A robot's wrist swings on two small ball bearings, one at each side of a thin aluminium tube, and this axle ties them together through it. Measured from the tube's middle, its side faces lie at ±6.5 mm and the walls are 1.5 mm thick; the left wall is reamed to 7 mm and the right to 6 mm, in line. Against each end of the axle an M4 screw clamps a bearing's inner ring, 5.4 mm across and 3.6 mm wide, and the pair carries 50 N across the axis. The axle must never turn or shift in the tube, and it can be put in only from the left. We build 1,000 a year for dry rooms.

If the screws clamped the bearings against the bare tube, they would pull its 1.5 mm walls inward. The axle therefore fills the full 13 mm, so each ring bears on its end. Each screw's clamping force closes between its head and the thread in that end, and the walls carry none of it.

It is turned from stainless 303 in one chucking, so both fits are in line. The head is 7.03 mm and the nose 6.03 mm, each a 0.03 mm press in its wall. Between them the body is 6.8 mm. It passes freely through the left hole, so both fits begin to grip together near the end of the stroke.

The body's shoulder then meets the inside of the right wall and stops the axle flush at both faces. No gauge is needed.

An M4 thread runs right through. That takes one tapping pass instead of two, and serves both screws.

CAD program (CadQuery, mm):

```python
"""Wrist axle."""

import cadquery as cq

LEAD_IN = 0.3
PRESS = 0.03
PIVOT_D = 4
TUBE_W = 13
TUBE_WALL = 1.5
AXLE_D = 7
AXLE_NOSE = 6

AXLE_STEP = TUBE_W / 2 - TUBE_WALL  # its body passes freely through the left wall; head and nose are pressed in together, up to the shoulder
NOSE_R = (AXLE_NOSE + PRESS) / 2
BODY_R = AXLE_D / 2 - 0.1
HEAD_R = (AXLE_D + PRESS) / 2
AXLE_SECTION = [
    (0, -TUBE_W / 2),
    (NOSE_R - 0.2, -TUBE_W / 2),
    (NOSE_R, -TUBE_W / 2 + 0.2),
    (NOSE_R, -AXLE_STEP),
    (BODY_R, -AXLE_STEP),
    (BODY_R, AXLE_STEP - LEAD_IN),
    (HEAD_R, AXLE_STEP),
    (HEAD_R, TUBE_W / 2 - 0.2),
    (HEAD_R - 0.2, TUBE_W / 2),
    (0, TUBE_W / 2),
]

axle = (
    cq.Workplane("XZ")
    .polyline(AXLE_SECTION)
    .close()
    .revolve(360, (0, 0), (0, 1))
    .faces(">Z")
    .workplane(origin=(0, 0, TUBE_W / 2))
    .hole(PIVOT_D)
)

result = axle
```
